- Job: leads the pull of a towing eye into the thin deck of a firefighting robot when it is dragged out backwards.
- Load: 3.2 kN to the rear, at y −24, z 627.
- Datum: y 0 at the front face of the rear plate, z from the ground.
- Rear plate: 4 mm thick. The eye is 10 mm thick, centred 430 mm from the robot's middle, and its root runs from z 597 to 657.
- Deck: 2 mm sheet, underside at z 660.
- Below, from y 0 to 12, a bracket reaches up to z 594.
- The track runs underneath; its highest point is z 555 at y 178.
- It may have been in a fire at up to 1000 °C before the pull comes.
- Two per robot, 120 a year.

The pull acts 33 mm below the deck. On 2 mm sheet alone that offset would bend the deck's rear edge, so the rib has to be deep at the rear and long enough to spread the force.

It is a flat 5 mm plate of stainless 304, laser-cut and welded to deck and rear plate. At the rear it is 63 mm deep, down to z 597, level with the eye's root and 3 mm above the bracket. The whole 3.2 kN on that 63 × 5 section is 10 MPa. The pull runs within 2 mm of that section's middle, so it hardly bends the rib there. Bending comes further forward, as the force passes up into the deck: 3.2 kN × 33 mm is 106 N m. If the rib carries this alone and it fades evenly to nothing at the front end, the worst place is 256 mm forward, where 15.4 N m on a section of 16 × 5 is 72 MPa. At 600 °C stainless 304 still has a proof stress of about 100 MPa, at 700 °C about 80 MPa, barely enough, and at 1000 °C only some 13 MPa. As drawn, the rib is too weak by a factor of more than five for the full pull at 1000 °C. The towing instructions must therefore have the robot hosed down until its steel no longer glows, well below 700 °C, before it is pulled.

The rib runs 300 mm forward and tapers to 8 mm. By then most of the force has passed into the deck, and the low front end avoids a sudden change of stiffness in thin sheet.

The model, in build123d:

```python
"""Towing rib, drawn flat: x here is the brief's y, y here is the brief's z, and the thickness runs along z."""

from build123d import *

CUT = Mode.SUBTRACT


def outline(points, radius=0):
    """A face with these corners."""
    area = sum(a[0] * b[1] - b[0] * a[1] for a, b in zip(points, [*points[1:], points[0]]))
    with BuildSketch(mode=Mode.PRIVATE) as sketch:
        Polygon(*(points if area > 0 else points[::-1]), align=None)
        if radius:
            fillet(sketch.vertices(), radius)
    return sketch.sketch


DECK_Z = 662
SKIN = 2
HULL_TOP = DECK_Z - SKIN
TOW_EYE = (-24, 627)
RIB_L = 300
RIB_T = 5


def plate(shape, thickness, *holes):
    """A flat piece; holes are (diameter, places)."""
    with BuildPart() as piece:
        with BuildSketch():
            add(shape)
            for diameter, places in holes:
                with Locations(*places):
                    Circle(diameter / 2, mode=CUT)
        extrude(amount=thickness)
    return piece.part


result = plate(outline([(0, HULL_TOP), (0, TOW_EYE[1] - 30), (RIB_L, HULL_TOP - 8), (RIB_L, HULL_TOP)]), RIB_T)
```
